Needed: the surface that a person sits on, for a folding stool with three legs, 50,000 a year. It must fold up between the legs when they close.

- Datum: the stool's upright axis. Three supports stand 120° apart, and their rounded ends reach 183 mm from it.
- Over each support the seat lies on a face that rises outward at 30°.
- A 25 mm wide strip, which passes on the corner's pull, laps 75 mm under the seat from each support's end.
- A cover round each support is joined to the seat's underside and needs a margin beyond the support.
- A facing 12 mm wide is sewn on top along the whole edge.
- Empty, the middle hangs 30 to 45 mm below the seat's height at 156 mm from the axis.
- Width at least 320 mm at the widest.
- Load 1,100 N in the middle, which pulls each corner with 733 N. Rain, sun and damp storage.

Cloth is what folds between closing legs. I use coated 600 denier polyester, which stands rain and damp storage. The panel is one blank, so no seam crosses the pull from corner to corner. It is cut on a heated die that seals the edge.

The outline is a triangle with blunted corners. Its sides lie 133 mm from the centre and its tips 191 mm, which leaves 8 mm beyond the supports for the seam. Corners of 50 mm radius give an edge that can be sewn round without stopping. The widest measure is 359 mm.

Where the strips' laps end, about 113 mm from the centre, the panel is some 175 mm wide, so 733 N comes to a mean of 4.2 N/mm. It is not spread evenly, though: it enters through a strip 25 mm wide, and at the strip's end the cloth may bear up to 733 / 25 = 29 N/mm, about what a light 600 denier cloth breaks at. Sewn corners must therefore be pulled until they break before the cloth is ordered, and the cloth chosen must hold well above 733 N.

The middle is flat to 78 mm from the centre, then bends up to the 30° of the supports. This puts it about 37 mm below the cloth at 156 mm.

The model, in CadQuery:

```python
"""Seat panel."""

from math import cos, radians, sin
import cadquery as cq

THIRDS = (0, 120, 240)
CLOTH = 1
SEAT_SIDE = 133
SEAT_TIP = 191
SEAT_ROUND = 50
# from the flat middle up to each corner
FOLD_START = 78
FOLD_ANGLE = 30
FOLD_RADIUS = 55
CORNER_RUN = 110


def seat_outline():
    """An upright prism through the seat's edge."""
    tips = (
        cq.Workplane("XY")
        .polygon(3, 4 * SEAT_TIP)
        .extrude(SEAT_SIDE, both=True)
        .rotate((0, 0, 0), (0, 0, 1), 60)
    )
    return (
        cq.Workplane("XY")
        .polygon(3, 4 * SEAT_SIDE)
        .extrude(SEAT_SIDE, both=True)
        .intersect(tips)
        .edges("|Z")
        .fillet(SEAT_ROUND)
    )


def fold_point(angle):
    """A point on the underside of the fold, in the XZ plane."""
    r = FOLD_RADIUS + CLOTH / 2
    return FOLD_START + r * sin(radians(angle)), FOLD_RADIUS - r * cos(radians(angle))


outline = seat_outline()

# The flat middle ends at the three fold lines
middle = (
    cq.Workplane("XY", origin=(0, 0, -CLOTH / 2))
    .polygon(3, 4 * FOLD_START)
    .extrude(CLOTH)
    .rotate((0, 0, 0), (0, 0, 1), 60)
    .intersect(outline)
)

# A block under one corner; the cloth lies on its upper faces
fold_end = fold_point(FOLD_ANGLE)
corner_end = (
    fold_end[0] + CORNER_RUN * cos(radians(FOLD_ANGLE)),
    fold_end[1] + CORNER_RUN * sin(radians(FOLD_ANGLE)),
)
block = (
    cq.Workplane("XZ")
    .moveTo(*fold_point(0))
    .threePointArc(fold_point(FOLD_ANGLE / 2), fold_end)
    .lineTo(*corner_end)
    .lineTo(corner_end[0], -SEAT_ROUND)
    .lineTo(FOLD_START, -SEAT_ROUND)
    .close()
    .extrude(SEAT_SIDE, both=True)
    .intersect(outline)
)
upper_faces = block.faces().filter(lambda f: f.normalAt().z > 0.5).vals()
corner = [cq.Workplane(obj=face.thicken(CLOTH)) for face in upper_faces]

result = middle
for a in THIRDS:
    for piece in corner:
        result = result.union(piece.rotate((0, 0, 0), (0, 0, 1), a))
```
